Purge nitrogen enters a vacuum pump through this fitting, which offers the customer's gas line a 1/4 inch male face seal with a 9/16-18 thread. It seats on the floor of a round pocket, 26 mm across and 12 mm deep, in the side of an aluminium base: from that floor an M12 thread goes 21 mm in, round it lies a recess 18 mm across and 1.5 mm deep with a 14 × 2 mm O-ring, an M6 locking screw comes up from below 5 mm out, and a heater jacket with a 26 mm opening ends 20 mm out. The base runs at up to 80 °C, chlorine by-products can drift back when the purge is off, customers undo the gas line's nut, and 400 fittings are needed a year.

Undoing the gas line must not unscrew the port from the pump. Above the seat is a round collar, 25.8 mm across and 9 mm high, and the locking screw bears on its side. Being round, it can be locked at whatever angle the thread comes tight.

The collar's flat underside presses the 2 mm O-ring into its 1.5 mm recess, a squeeze of 25%. A 3 mm relief behind the M12 thread lets that face come down fully. The stud is 18 mm long in a 21 mm thread, so it cannot bottom first.

The 17 mm hexagon has 3.2 mm round its corners inside the pocket, room for a socket spanner. The face-seal nipple then ends 29.7 mm from the seat, 9.7 mm outside the jacket. On its nose a bead 0.4 mm high bites the gasket.

The port is turned from 316L, which bears chlorides better than 304; the hexagon is milled and the whole electropolished.

The part in OpenSCAD (millimetres):

```openscad
// Purge port.

$fn = 96;

PURGE_COLLAR_R = 12.9;
PURGE_COLLAR_T = 9;
PURGE_AF = 17;
PURGE_HEX_TOP = 14;
PURGE_BORE = 4.6;
NIPPLE_D = 14.29;
NIPPLE_L = 15.7;
NIPPLE_CHAMFER = 0.8;
NOSE_R = 6.1;
NOSE_L = 4.8;
BEAD_R = 3.925;
BEAD_H = 0.4;
PURGE_L = PURGE_HEX_TOP + NIPPLE_L;
PURGE_THREAD = 12;
PURGE_STUD = 18;
STUD_CHAMFER = 1;
NIPPLE_RELIEF_R = 6;
NIPPLE_RELIEF_L = 2.5;
STUD_RELIEF_R = 4.7;
STUD_RELIEF_L = 3;

// Half section, as [r, z] points
PURGE = [
    [PURGE_BORE / 2, -PURGE_STUD],
    // threaded stud and its relief
    [PURGE_THREAD / 2 - STUD_CHAMFER, -PURGE_STUD],
    [PURGE_THREAD / 2, -PURGE_STUD + STUD_CHAMFER],
    [PURGE_THREAD / 2, -STUD_RELIEF_L],
    [STUD_RELIEF_R, -STUD_RELIEF_L],
    [STUD_RELIEF_R, 0],
    // collar, up to the top of the hex
    [PURGE_COLLAR_R, 0],
    [PURGE_COLLAR_R, PURGE_HEX_TOP],
    // nipple and its relief
    [NIPPLE_RELIEF_R, PURGE_HEX_TOP],
    [NIPPLE_RELIEF_R, PURGE_HEX_TOP + NIPPLE_RELIEF_L],
    [NIPPLE_D / 2, PURGE_HEX_TOP + NIPPLE_RELIEF_L],
    [NIPPLE_D / 2, PURGE_L - NOSE_L - NIPPLE_CHAMFER],
    [NIPPLE_D / 2 - NIPPLE_CHAMFER, PURGE_L - NOSE_L],
    // nose and sealing bead
    [NOSE_R, PURGE_L - NOSE_L],
    [NOSE_R, PURGE_L - BEAD_H],
    [BEAD_R + 0.8, PURGE_L - BEAD_H],
    [BEAD_R + 0.2, PURGE_L],
    [BEAD_R - 0.2, PURGE_L],
    [BEAD_R - 0.8, PURGE_L - BEAD_H],
    [PURGE_BORE / 2, PURGE_L - BEAD_H]
];

// Everything outside the hex, above the collar
module hex_cutter() {
    translate([0, 0, PURGE_COLLAR_T])
        linear_extrude(PURGE_L)
            difference() {
                circle(PURGE_COLLAR_R + 1);
                circle(PURGE_AF / 2 / cos(30), $fn = 6);
            }
}

difference() {
    rotate_extrude() polygon(PURGE);
    hex_cutter();
}
```
